The fixed core of a drone's outrunner motor carries the windings outside and the bearings inside. Heights are from its mounting face.

- Below: a flat deck with four M5 screws on a 44 mm square, reaching 10 mm up. A 34.94 mm pilot enters 3.5 mm and carries a wave spring, which pushes with 90 N.
- Bearings: two 6003 (17 × 35 × 10 mm), at 5.5 to 15.5 mm and 42 to 52 mm. The spring pushes the lower one up, so that one must slide; it must not creep round.
- Stator: bore 48 mm, from 18 to 45 mm, with a keyway 4 mm wide and 2.3 mm deep.
- The turning bell's ceiling is at 59.5 mm.
- Loads: 500 N upward through the shaft, 30 N m on the stator.
- Warm, with spray mist in the air.
- Quantity: 1,000 a year.

Everything here is round about one axis and must run true, so the base is turned from 6061-T6, which also leads heat from the stator into the deck.

One bore of 35.02 mm takes pilot, spring and both bearings. It ends at 52 mm in a shoulder 2 mm thick. Thrust pulls the shaft up, so the upper bearing presses on that shoulder: 500 N and the spring's 90 N on π × 35 × 2 mm² make about 2.7 MPa in shear. The bore is a slip fit for this bearing too, so it is bonded in. The lower bearing slides. An O-ring in a 2 mm groove round it keeps its outer ring from creeping.

A press-fitted stator would squeeze the bearing bore, so its seat is 47.96 mm, a slip fit for bonding. Three holes take 4 mm pins that stand in the keyway. Alone they would share 30 / 0.024 = 1,250 N, or 33 MPa each.

The foot is a 76 mm flange, 9 mm thick, with the M5 threads right through it.

The model, in build123d:

```python
"""Motor base. Its mounting face, the zero of the brief's heights, is at z = 38 here."""

import math
from collections import namedtuple
from functools import cache
from build123d import *

UP = (0, 0, 1)
DOWN = (0, 0, -1)
FORE = (1, 0, 0)
LEFT = (0, 1, 0)
RIGHT = (0, -1, 0)
BOTH = (1, -1)
PITCH = {3: 0.5, 4: 0.7, 5: 0.8, 6: 1, 8: 1.25, 10: 1.5}
TAP_DRILL = {3: 2.5, 4: 3.3, 5: 4.2, 6: 5, 8: 6.8, 10: 8.5}
DRILL_POINT = 118
Hole = namedtuple("Hole", "at along d depth tap thread pitch ream sink", defaults=(0, 0, 0, 0, 0))


def sin(degrees):
    return math.sin(math.radians(degrees))


def cos(degrees):
    return math.cos(math.radians(degrees))


def tan(degrees):
    return math.tan(math.radians(degrees))


def polar(radius, angle):
    return radius * cos(angle), radius * sin(angle)


def tapped(size, at, along, thread, pitch=0):
    drill = size - pitch if pitch else TAP_DRILL[size]
    return Hole(Vector(at), Vector(along), drill, thread + 2 * (pitch or PITCH[size]), size, thread, pitch)


def drilled(d, at, along, depth, sink=0):
    return Hole(Vector(at), Vector(along), d, depth, sink=sink)


DECK_Z = (28, 38)
PILOT_TOP = 41.5
MOTOR_SCREWS = [(sx * 22, sy * 22) for sx in BOTH for sy in BOTH]
STATOR_Z = (56, 83)
STATOR_BORE = 48
STATOR_SEAT = STATOR_BORE - 0.04  # a slip fit, keyed and set with retaining compound, which leaves the bearing bore its size
BEARING = (17, 35, 10)
BEARING_BORE, WAVE_SPRING = BEARING[1] + 0.02, (34.5, 29, 2)  # outside, bore, and its height, pressed from 4.1
BEARINGS_Z = (PILOT_TOP + WAVE_SPRING[2], 80)
CREEP_GROOVE = (37.4, 2)
CREEP_Z = BEARINGS_Z[0] + BEARING[2] / 2
BASE_TOP = BEARINGS_Z[1] + BEARING[2] + 2
BASE_OUTSIDE = [(43, BASE_TOP), (44, BASE_TOP - 0.5), (44, 86), (STATOR_SEAT, 84), (STATOR_SEAT, STATOR_Z[0]), (56, STATOR_Z[0]), (56, 47), (75, 47), (76, 46.5), (76, DECK_Z[1])]
BASE_INSIDE = [(BEARING_BORE + 1, DECK_Z[1]), (BEARING_BORE, DECK_Z[1] + 0.5), (BEARING_BORE, BASE_TOP - 2), (31, BASE_TOP - 2), (31, BASE_TOP)]
BASE_HOLES = [tapped(5, (*p, DECK_Z[1]), UP, 11) for p in MOTOR_SCREWS]
KEY_PIN, KEY_ANGLE, KEY_PINS_Z = (4, 6, 2), 30, (63, 70, 77)  # diameter, length, and how far they stand into the stator's keyway
KEY_HOLES = [drilled(KEY_PIN[0] - 0.03, (*polar(STATOR_BORE / 2, KEY_ANGLE), z), polar(-1, KEY_ANGLE), KEY_PIN[1] - KEY_PIN[2]) for z in KEY_PINS_Z]


def turned(profile, about=Axis.Z, mode=Mode.ADD):
    """Revolves a profile of (diameter, position along the axis)."""
    section = Plane(about.position, x_dir=LEFT if about.direction.X else FORE, z_dir=DOWN if about.direction.X else RIGHT)
    revolve(section * Face(Wire.make_polygon([(d / 2, z) for d, z in profile])), axis=about, mode=mode)


def ring(outer, inner, low, high, edge=0.0):
    """The profile of a ring or a rod, with its edges broken."""
    if not edge:
        return [(inner, low), (outer, low), (outer, high), (inner, high)]
    return [(inner, low), (outer - 2 * edge, low), (outer, low + edge), (outer, high - edge), (outer - 2 * edge, high), (inner, high)]


def drill(holes):
    """Cuts holes as the drill, tap, reamer and countersink leave them."""
    tools = []
    for h in holes:
        mouth = h.tap or h.ream or h.d
        start = [(0, 0), (h.sink, 0), (mouth, (h.sink - mouth) / 2)] if h.sink else [(0, 0), (mouth, 0)]
        step = [(mouth, h.thread or h.depth - 1), (h.d, h.thread or h.depth - 1)] if mouth != h.d else []
        profile = [*start, *step, (h.d, h.depth), (0, h.depth + h.d / 2 / tan(DRILL_POINT / 2))]
        section = Face(Wire.make_polygon([(d / 2, 0, z) for d, z in profile]))
        tools.append(Plane(h.at, z_dir=h.along) * Solid.revolve(section, 360, Axis.Z))
    add(tools, mode=Mode.SUBTRACT)


def about(half):
    return -half, half


@cache
def make_motor_base():
    with BuildPart() as base:
        turned(BASE_OUTSIDE + BASE_INSIDE)
        turned(ring(CREEP_GROOVE[0], 0, *(CREEP_Z + z for z in about(CREEP_GROOVE[1] / 2))), mode=Mode.SUBTRACT)
        drill(BASE_HOLES + KEY_HOLES)
    return base.part


result = make_motor_base()
```
